In a palletizing robot, a crank at the shoulder turns the upper arm through this rod, which pulls or pushes with up to 120 kN (17.5 kN m of peak drive and about 3 kN m from a balance weight, on a 171 mm lever). Its two pins are 1,280 mm apart and sit in forks with an 80 mm gap; from the rod's mid-plane, each end takes a self-aligning bearing 50 × 90 × 23 mm in the middle, a 60 × 80 × 8 mm shaft seal on one side, and on the other a 90 mm ring that reaches from 11.5 to 33 mm, carries the second seal and is locked by an M8 set screw at 19 mm. It works in dust and wash water, greased for life, and 400 are needed a year.

The load runs straight from pin to pin, so the section only has to resist pull and buckling. Ductile iron, sand cast without a core, needs little more than boring, and both eyes are bored in one set-up, which keeps them parallel.

The shank is 100 mm wide and 62 mm thick, with a long groove in each face that leaves a 20 mm web. About 4,000 mm² remain: 120 kN gives 30 MPa, and the buckling load is some eight times the push. Round the bearing the eye has a radius of 68 mm. Its two sides hold about 2,650 mm² at the screw hole, so they see about 45 MPa.

The eyes are 66 mm thick, which leaves 7 mm to each side of the fork. Each is bored 90 mm from one side down to a shoulder that stops the bearing. The 80 mm seal seat lies behind it. A radial hole from the rim takes the set screw, with room for its key.

The part in CadQuery (millimetres):

```python
"""Parallel rod."""

import math
import cadquery as cq

LOWER_ARM = 1280
DRAFT = 2
SEAT_FIT = 0.03  # a bearing's seat is this much under its outer ring: N7
LOCK_SCREW, LOCK_CLEAR, LOCK_LENGTH, LOCK_DEPTH = 8, 9, 16, 1  # the set screw's thread, the way for its key, its length, and how deep it enters a groove in the 90 mm ring
BEARING_D, BEARING_WIDTH = 90, 23
SEAL_D = 80
ROD_R = 68
ROD_HALF = 33
ROD_WIDTH = 100
ROD_ENDS = [(0, 0), (0, LOWER_ARM)]
SEAL_RING_LOCK = 19

# The flanks touch the eyes and run into the straight shank through 150 mm corners.
half = ROD_WIDTH / 2
corner_y, corner_r = 90, 150
angle = math.atan2(corner_y, half) - math.acos(ROD_R / math.hypot(half, corner_y))
length = corner_r * math.tan(angle / 2)
x0, y0 = ROD_R * math.cos(angle), ROD_R * math.sin(angle)
x1, y1 = half + length * math.sin(angle), corner_y - length * math.cos(angle)
y2 = corner_y + length

body = (
    cq.Workplane("XY")
    .moveTo(x0, y0)
    .lineTo(x1, y1)
    .tangentArcPoint((half, y2), relative=False)
    .lineTo(half, LOWER_ARM - y2)
    .tangentArcPoint((x1, LOWER_ARM - y1), relative=False)
    .lineTo(x0, LOWER_ARM - y0)
    .threePointArc((0, LOWER_ARM + ROD_R), (-x0, LOWER_ARM - y0))
    .lineTo(-x1, LOWER_ARM - y1)
    .tangentArcPoint((-half, LOWER_ARM - y2), relative=False)
    .lineTo(-half, y2)
    .tangentArcPoint((-x1, y1), relative=False)
    .lineTo(-x0, y0)
    .threePointArc((0, -ROD_R), (x0, y0))
    .close()
    .extrude(ROD_HALF - 2, taper=5)
    .faces(">Z")
    .edges()
    .fillet(12)
    .mirror("XY", union=True)
)

# Pockets that leave a web between the flanges
pocket = (
    cq.Workplane("XY", origin=(0, LOWER_ARM / 2, -ROD_HALF))
    .placeSketch(cq.Sketch().rect(54, LOWER_ARM - 190).vertices().fillet(26))
    .extrude(ROD_HALF - 10, taper=20)
    .faces(">Z")
    .edges()
    .fillet(8)
)
body = body.cut(pocket).cut(pocket.mirror("XY"))

# Round bosses, milled to the eye faces
bosses = (
    cq.Workplane("XY", origin=(0, 0, 20))
    .pushPoints(ROD_ENDS)
    .circle(56)
    .extrude(ROD_HALF - 20, taper=DRAFT)
)
body = body.union(bosses).union(bosses.mirror("XY"))

# Bearing seat N7 and seal seat H8, each with a lead-in chamfer at its mouth
bearing_r = (BEARING_D - SEAT_FIT) / 2
seal_r = SEAL_D / 2
shoulder = -BEARING_WIDTH / 2
seats = (
    cq.Workplane("XZ")
    .polyline([
        (0, -ROD_HALF - 1),
        (seal_r, -ROD_HALF - 1),
        (seal_r, shoulder - 0.5),
        (seal_r + 0.5, shoulder),
        (bearing_r, shoulder),
        (bearing_r, ROD_HALF - 1),
        (bearing_r + 1, ROD_HALF),
        (bearing_r + 1, ROD_HALF + 1),
        (0, ROD_HALF + 1),
    ])
    .close()
    .revolve(360, (0, 0), (0, 1))
)

# From the rim of a boss to its shaft: a way for the key, then the set screw's thread
top = BEARING_D / 2 - LOCK_DEPTH + LOCK_LENGTH + 2
key_r, screw_r = LOCK_CLEAR / 2, LOCK_SCREW / 2
lock = (
    cq.Workplane("XY", origin=(0, 0, SEAL_RING_LOCK))
    .polyline([
        (-ROD_R - 1, 0),
        (-ROD_R - 1, key_r),
        (-top, key_r),
        (-top + 0.6 * (key_r - screw_r), screw_r),
        (-top + LOCK_LENGTH + 4, screw_r),
        (-top + LOCK_LENGTH + 4, 0),
    ])
    .close()
    .revolve(360, (0, 0), (1, 0))
)

for x, y in ROD_ENDS:
    body = body.cut(seats.translate((x, y, 0))).cut(lock.translate((x, y, 0)))

# these hold the casting on the machine
holes = (
    cq.Workplane("XY")
    .pushPoints([(0, 150), (0, LOWER_ARM - 150)])
    .circle(8.5 / 2)
    .extrude(12, both=True)
)

result = body.cut(holes)
```
